Each corner post of a welded steel cabinet frame is a square tube, 40 × 40 mm outside with 2 mm walls and 4 mm corner radii, and its top end is open. The deck above is held by one M5 countersunk screw on the post's axis, which reaches 8 mm below the deck's underside. The part closes the tube, gives that screw its hold and supports the deck, whose underside must lie 766 mm above the floor; the post is sawn to suit. Sheet-metal walls lie against the post's outer faces, so nothing may stand past them. Expect 500 N of down force from someone leaning on the corner and 200 N of lift. With four posts per cabinet, the shop needs 400 a year.

A tube wall of 2 mm holds only two and a half turns of an M5 thread, and an open end holds none. A solid plate welded on the end settles both, and it is the same S235 as the frame, so it is welded and coated with it.

I make it 10 mm thick and tap M5 right through. The screw engages 8 mm, or 1.6 diameters, and its tip stays inside the plate. The down force goes straight into the tube's walls.

In plan it is 39 × 39 mm with 4 mm corners, laser-cut. That is 0.5 mm less than the tube on each side, so a cap set slightly off still doesn't push the wall sheets out. The weld bead on that step would, so it is ground flush with the tube's faces. That leaves a throat of about 0.35 mm along the cap's 149 mm edge, and 200 N of lift puts only 4 N/mm² on it.

The part in build123d (millimetres):

```python
"""Post cap. z = 0 is its underside, which lies on the tube's end, 756 mm above the floor."""

from collections import defaultdict, namedtuple
from build123d import *

PAD_T = 10
X, Y, Z = Vector(1, 0, 0), Vector(0, 1, 0), Vector(0, 0, 1)
UPWARD = (Align.CENTER, Align.CENTER, Align.MIN)
PITCH = {2.5: 0.45, 3: 0.5, 4: 0.7, 5: 0.8, 6: 1, 8: 1.25, 10: 1.5, 12: 1, 16: 1.5}
Bore = namedtuple("Bore", "at along d depth kind sink", defaults=("plain", 0))


def tapped(m, points, along, depth, kind="tap"):
    """Tapped through, also with a "fine" pitch, or "blind" with that depth of thread."""
    return [Bore(Vector(p), along, m, depth, kind) for p in points]


def drill(holes):
    """Cuts these holes from the part that is being built; threads are plain, at the major diameter."""
    alike = defaultdict(list)
    for h in holes:
        alike[h[2:]].append(Plane(h.at, z_dir=h.along))
    for (d, depth, kind, sink), planes in alike.items():
        with Locations(*planes):
            Cylinder(d / 2, depth, align=UPWARD, mode=Mode.SUBTRACT)
            if kind == "blind":
                Cylinder((d - PITCH[d]) / 2, depth + 2 * PITCH[d], align=UPWARD, mode=Mode.SUBTRACT)
            if sink:
                Cone(sink / 2, d / 2, (sink - d) / 2, align=UPWARD, mode=Mode.SUBTRACT)


def sketch(points, plane=Plane.XY):
    """A closed outline. A third number rounds that corner, or chamfers it if it is negative."""
    with BuildSketch(plane) as s:
        Polygon(*[p[:2] for p in points], align=None)
        for u, v, size in (p for p in points if len(p) > 2 and p[2]):
            corner = s.vertices().sort_by_distance((u, v, 0))[0]
            fillet(corner, size) if size > 0 else chamfer(corner, -size)
    return s.sketch


def prism(points, axis, start, end, mode=Mode.ADD):
    """An outline extruded along x (its points are y, z), y (x, z) or z (x, y)."""
    plane = Plane.YZ.offset(start) if axis == X else Plane.XZ.offset(-start) if axis == Y else Plane.XY.offset(start)
    extrude(sketch(points, plane), end - start, dir=axis, mode=mode)


def rect(u0, u1, v0, v1, r=0):
    return [(u0, v0, r), (u1, v0, r), (u1, v1, r), (u0, v1, r)]


def rod(d, start, along, length, mode=Mode.ADD):
    with Locations(Plane(start, z_dir=along)):
        Cylinder(d / 2, length, align=UPWARD, mode=mode)


POST_CAP_HOLES = tapped(5, [(0, 0, PAD_T)], -Z, PAD_T)
outline = rect(-19.5, 19.5, -19.5, 19.5, 4)
z = 0
t = PAD_T
holes = POST_CAP_HOLES
windows = ()
rounds = ()

with BuildPart() as p:
    prism(outline, Z, z, z + t)
    for window in windows:
        prism(window, Z, z, z + t, Mode.SUBTRACT)
    for x, y, d in rounds:
        rod(d, (x, y, z), Z, t, Mode.SUBTRACT)
    drill(holes)

result = p.part
```
